This middle section of a servo's case passes a 41.3 x 20.5 mm window and separates the motor from the gears; 200,000 a year, up to 60 °C. From the centre of its lower edge, x toward the motor, in mm: a 17 motor at x 10.3 has its face at 15.3, a 4.4 boss, a rim notch toward x 0, 1.6 holes 5 to each side and a 3.55 pinion up to 18.8; an 11 square trimmer at x -10.4 has its face at 15.2 and a 4 bush, with a 3 shaft up to 21.2 that is set from above; above it the output gear's 5.7 bore needs a journal from 18.7 to 23.0, and its 17.0 wheel turns at 20.6 to 25.6. Pins of 1.5 stand at x 1.0, with a 16.2 wheel at 17.3 to 18.2, and at x 10.3, under a gear hollowed 7.0 wide to 20.8 and 4.0 to 22.3, where it bears, with a 15.9 wheel at 18.55 to 20.25; covers meet it at 0 and 21.7, the upper one centred by its 38.2 x 17.4 inside, and are drawn up by 2 mm screws on 35.8 x 15, and stall puts about 35 N on the first pin's foot.

Every axis of the train starts here, so the part is moulded in ABS, which shrinks little and holds its seats in place. A 1.5 mm deck divides it, cored from both sides.

The second pin stands on the motor's axis. A hood 6.4 mm wide therefore bridges the pinion, open toward the 16.2 mm wheel, with a 3.4 mm post on top for the pin. Both fit inside the hollow gear with 0.3 mm all round. The post has a flat, so that the wheel can slide in beneath it.

The first pin needs more depth than the deck has. A boss above and a cup below, lying in the motor's rim notch, give it a 2.1 mm seat. The output journal is a hollow boss, 5.6 mm at its top, tied to three walls by ribs; the trimmer's bush sits beneath it. A peg enters one of the holes in the motor's face and stops it turning. Screw holes are cored from both ends, which keeps the pins short.

The part in build123d (millimetres):

```python
"""Middle case. Its lower edge lies at z = 5, so heights here are 5 more than in the brief."""

from math import radians, tan
from typing import NamedTuple
from build123d import *

CASE_L, CASE_W, CASE_R = 40.8, 20, 1.0
LOWER_SEAM = 5
UPPER_SEAM = 26.7
DRAFT = 0.5
STEP_DRAFT = 2
SHUT_DRAFT = 3
SEAM_CHAMFER = 0.15
WALL = 1.2
COVER_WALL = 1.1
LIP_T = 0.9
LIP_H = 0.8
RIM_PLAY = 0.04
MOUTH_CHAMFER = 0.3
SIDE_LIP_L, END_LIP_L = 29.4, 9
RIB_T = 1.1
CORNER_R = 0.8
ROOT_R = 0.4
OUTPUT_X, MIDDLE_X = -10.4, 1.0
END_X = 10.3
SCREW_X, SCREW_Y = 35.8, 15
SCREW_HOLE = 2.2
POST_D = 4.1


class Teeth(NamedTuple):
    """A ring of involute teeth. The flanks run from the tip circle down to the form circle, where a full round root joins them."""

    count: int
    module: float
    pressure_angle: float
    shift: float
    tip_d: float
    form_d: float
    face: float

    @property
    def is_pinion(self):
        return self.count < 20


WHEEL_1 = Teeth(53, 0.3, 20, -0.45, 16.22, 15.02, 0.9)
WHEEL_2 = Teeth(39, 0.4, 25, -0.74, 15.92, 14.52, 1.7)
OUTPUT_WHEEL = Teeth(24, 0.65, 20, 0.25, 16.96, 14.91, 5)
GEAR_GAP = 0.3
OUTPUT_GAP = 0.4
LEAD_IN = 0.3
BORE_CHAMFER = 0.15
PIN_D = 1.5
PIN_BOSS_D = 3.6
PIN_CUP_D, PIN_CUP_H, PIN_FLOOR = 2.8, 0.8, 0.7
BOARD_T = 0.8
BOARD_Z = 2.5
MOTOR_D = 17
MOTOR_L = 17
MOTOR_BOSS_D = 4.4
MOTOR_GAP = 0.15
PEG_D = 1.3
PEG_Y = 5
POT_W = 11
POT_BUSH_D = 4
POT_BUSH_H = 1.1
POT_PLAY = 0.1
DECK_T, DECK_RIB_H, THRUST_H = 1.5, 1.5, 0.5
OUTPUT_WINDOW, MIDDLE_WINDOW, END_WINDOW = 7, 4.4, 3
JOURNAL_D, JOURNAL_BORE, JOURNAL_H = 5.6, 3.3, 6.2  # greased boss under the output gear: 1 MPa at 0.01 m/s in lasting use
HOOD_D, HOOD_H, HOOD_ROOF, HOOD_FACE, HOOD_NOSE, HOOD_POST_D, HOOD_POST_H = 6.4, 3.5, 1.1, 0.8, 1.4, 3.4, 5.5
PARTITION_H = 8
MIDDLE_H = UPPER_SEAM - LOWER_SEAM
TAPER = tan(radians(DRAFT))
COVER_L, COVER_W = CASE_L - 2 * TAPER * MIDDLE_H, CASE_W - 2 * TAPER * MIDDLE_H
INSIDE_L, INSIDE_W = CASE_L - 2 * WALL, CASE_W - 2 * WALL
MOTOR_Z = BOARD_Z + BOARD_T + MOTOR_L
DECK_Z = MOTOR_Z + DECK_T
MOTOR_SEAT, HOOD_CEILING = MOTOR_BOSS_D - 0.04, DECK_Z + HOOD_H - HOOD_ROOF
GEAR_1_Z = DECK_Z + THRUST_H
MIDDLE_PIN_Z, END_PIN_Z = MOTOR_Z - PIN_CUP_H + PIN_FLOOR, HOOD_CEILING + PIN_FLOOR
UP = (Align.CENTER, Align.CENTER, Align.MIN)


def level(z):
    return Plane.XY.offset(z)


def cone(d, start, end, draft, x=0, y=0):
    """A round boss or core pin, d across at height start, that narrows toward height end."""
    height = abs(end - start)
    base = Plane((x, y, start), x_dir=(1, 0, 0), z_dir=(0, 0, end - start))
    if draft == 0:
        return Solid.make_cylinder(d / 2, height, base)
    return Solid.make_cone(d / 2, d / 2 - height * tan(radians(draft)), height, base)


def drafted(plan, start, end, draft):
    """A plan drawn on XY, raised or sunk from height start, that narrows toward height end."""
    base = Plane((0, 0, start), z_dir=(0, 0, end - start))
    prisms = [Solid.extrude(Pos(Z=start) * face, (0, 0, end - start)) for face in plan.faces()]
    return [prism.draft(prism.faces().filter_by(Plane.XY, reverse=True), base, draft) for prism in prisms]


def room(length, width, mouth, floor, draft):
    """The hollow of a case part: a screw post in each corner, and blends at the posts and round the floor."""
    with BuildSketch() as plan:
        Rectangle(length, width)
        with GridLocations(SCREW_X + POST_D, SCREW_Y + POST_D, 2, 2):
            RectangleRounded(2 * POST_D, 2 * POST_D, POST_D / 2, mode=Mode.SUBTRACT)
        fillet(plan.vertices().filter_by(lambda v: abs(v.X) > length / 2 - 0.01 or abs(v.Y) > width / 2 - 0.01), CORNER_R)
    hollow = drafted(plan.sketch, mouth, floor, draft)[0]
    return hollow.fillet(ROOT_R, edges_at(hollow, floor))


def mouth_of(builder, z):
    """The edges round the opening in the face at height z."""
    return builder.faces().filter_by(Plane.XY).filter_by_position(Axis.Z, z - 0.01, z + 0.01)[0].inner_wires().sort_by(SortBy.LENGTH)[-1].edges()


def edges_at(shape, z):
    return shape.edges().filter_by(lambda edge: all(abs(vertex.Z - z) < 1e-4 for vertex in edge.vertices()))


with BuildPart() as case:
    with BuildSketch(level(LOWER_SEAM)):
        RectangleRounded(CASE_L, CASE_W, CASE_R)
    extrude(amount=MIDDLE_H, taper=DRAFT)
    chamfer(edges_at(case, LOWER_SEAM) + edges_at(case, UPPER_SEAM), SEAM_CHAMFER)

    # Motor room under the deck, its posts hollowed for the can, and gear well above it
    add(room(INSIDE_L, INSIDE_W, LOWER_SEAM, MOTOR_Z, DRAFT), mode=Mode.SUBTRACT)
    chamfer(mouth_of(case, LOWER_SEAM), MOUTH_CHAMFER)
    add(cone(MOTOR_D + 2 * (MOTOR_GAP + TAPER * (MOTOR_Z - LOWER_SEAM)), LOWER_SEAM, MOTOR_Z - ROOT_R, DRAFT, END_X), mode=Mode.SUBTRACT)
    add(room(COVER_L - 2 * WALL, COVER_W - 2 * WALL, UPPER_SEAM, DECK_Z, DRAFT), mode=Mode.SUBTRACT)

    # Rim that locates the top cover, open and relieved beside each wheel
    rim_l, rim_w = COVER_L - 2 * (COVER_WALL + RIM_PLAY), COVER_W - 2 * (COVER_WALL + RIM_PLAY)
    wheels = ((OUTPUT_X, OUTPUT_WHEEL, OUTPUT_GAP, OUTPUT_WINDOW), (MIDDLE_X, WHEEL_1, GEAR_GAP, MIDDLE_WINDOW), (END_X, WHEEL_2, GEAR_GAP, END_WINDOW))
    with BuildSketch(mode=Mode.PRIVATE) as rim:
        Rectangle(rim_l, END_LIP_L)
        with Locations((SIDE_LIP_L / 2, 0)):
            Rectangle(SIDE_LIP_L / 2 - OUTPUT_X, rim_w, align=(Align.MAX, Align.CENTER))
        Rectangle(rim_l - 2 * LIP_T, rim_w - 2 * LIP_T, mode=Mode.SUBTRACT)
        with Locations((OUTPUT_X, 0)):
            Rectangle(CASE_W, OUTPUT_WINDOW, mode=Mode.SUBTRACT)
        for x, _, _, window in wheels:
            with Locations((x, 0)):
                Rectangle(window, CASE_W, mode=Mode.SUBTRACT)
    add(drafted(rim.sketch, DECK_Z, UPPER_SEAM + LIP_H, DRAFT))
    for x, wheel, gap, _ in wheels:
        add(cone(wheel.tip_d + 2 * gap, UPPER_SEAM + LIP_H, DECK_Z, DRAFT, x), mode=Mode.SUBTRACT)

    # Hollow journal of the output gear with the ribs that tie it to three walls, and the seat of the potentiometer's bush
    add(cone(JOURNAL_D + 2 * TAPER * JOURNAL_H, DECK_Z, DECK_Z + JOURNAL_H, DRAFT, OUTPUT_X))
    chamfer(edges_at(case, DECK_Z + JOURNAL_H), LEAD_IN)
    with Locations((OUTPUT_X, 0, DECK_Z)):
        Box(RIB_T, COVER_W - WALL, DECK_RIB_H, align=UP)
        Box(OUTPUT_X + (COVER_L - WALL) / 2, RIB_T, DECK_RIB_H, align=(Align.MAX, Align.CENTER, Align.MIN))
    add(cone(JOURNAL_BORE + 0.15, MOTOR_Z, DECK_Z + JOURNAL_H, DRAFT, OUTPUT_X), mode=Mode.SUBTRACT)
    add(cone(POT_BUSH_D + POT_PLAY, MOTOR_Z, MOTOR_Z + POT_BUSH_H + POT_PLAY, 0, OUTPUT_X), mode=Mode.SUBTRACT)
    add(cone(POT_BUSH_D + POT_PLAY + 2 * LEAD_IN, MOTOR_Z, MOTOR_Z + 2 * LEAD_IN, 45, OUTPUT_X), mode=Mode.SUBTRACT)

    # Hood over the motor pinion, open toward gear 1; its post carries the end pin, and has a flat for gear 1 to pass
    with BuildSketch(mode=Mode.PRIVATE) as hood:
        with Locations((END_X, 0)):
            Circle(HOOD_D / 2)
        with Locations((END_X - HOOD_FACE, 0)):
            Rectangle(HOOD_D, HOOD_D, align=(Align.MAX, Align.CENTER), mode=Mode.SUBTRACT)
    add(drafted(hood.sketch, DECK_Z, DECK_Z + HOOD_H, 1))
    add(cone(MOTOR_SEAT, MOTOR_Z, DECK_Z, 0, END_X), mode=Mode.SUBTRACT)
    add(cone(MOTOR_SEAT, DECK_Z, HOOD_CEILING, SHUT_DRAFT, END_X), mode=Mode.SUBTRACT)
    add(cone(MOTOR_SEAT + 2 * LEAD_IN, MOTOR_Z, MOTOR_Z + 2 * LEAD_IN, 45, END_X), mode=Mode.SUBTRACT)
    with BuildSketch(mode=Mode.PRIVATE) as post:
        with Locations((END_X, 0)):
            Circle(HOOD_POST_D / 2)
        with Locations((END_X - HOOD_NOSE, 0)):
            Rectangle(HOOD_D, HOOD_D, align=(Align.MAX, Align.CENTER), mode=Mode.SUBTRACT)
    add(drafted(post.sketch, HOOD_CEILING, DECK_Z + HOOD_POST_H, DRAFT))

    # Partition beside the motor, the peg that clocks it, and ribs that clock the potentiometer
    with BuildSketch(mode=Mode.PRIVATE) as ribs:
        with Locations((OUTPUT_X, 0)):
            Rectangle(WALL, CASE_W - WALL)
            Rectangle(WALL, POT_W + POT_PLAY, mode=Mode.SUBTRACT)
        with Locations((END_X - MOTOR_D / 2 - MOTOR_GAP - RIB_T / 2, 0)):
            Rectangle(RIB_T, CASE_W - WALL)
    add(drafted(ribs.sketch, MOTOR_Z, MOTOR_Z - PARTITION_H, DRAFT))
    add(cone(PEG_D, MOTOR_Z, MOTOR_Z - 1, 5, END_X, PEG_Y))

    # Blind seats of both pins; the middle one runs through the deck into a cup, which lies in the notch of the motor's rim
    add([cone(PIN_BOSS_D, DECK_Z, GEAR_1_Z, STEP_DRAFT, MIDDLE_X), cone(PIN_CUP_D, MOTOR_Z, MOTOR_Z - PIN_CUP_H, STEP_DRAFT, MIDDLE_X)])
    for x, top, bottom in ((MIDDLE_X, GEAR_1_Z, MIDDLE_PIN_Z), (END_X, DECK_Z + HOOD_POST_H, END_PIN_Z)):
        add(cone(PIN_D, top, bottom, 0, x), mode=Mode.SUBTRACT)
        add(cone(PIN_D + 2 * BORE_CHAMFER, top, top - LEAD_IN, 45, x), mode=Mode.SUBTRACT)

    # Screw holes, cored from both ends
    with GridLocations(SCREW_X, SCREW_Y, 2, 2):
        for mouth in (LOWER_SEAM, UPPER_SEAM):
            add(cone(SCREW_HOLE + TAPER * MIDDLE_H, mouth, LOWER_SEAM + MIDDLE_H / 2, DRAFT), mode=Mode.SUBTRACT)

result = case.part
```
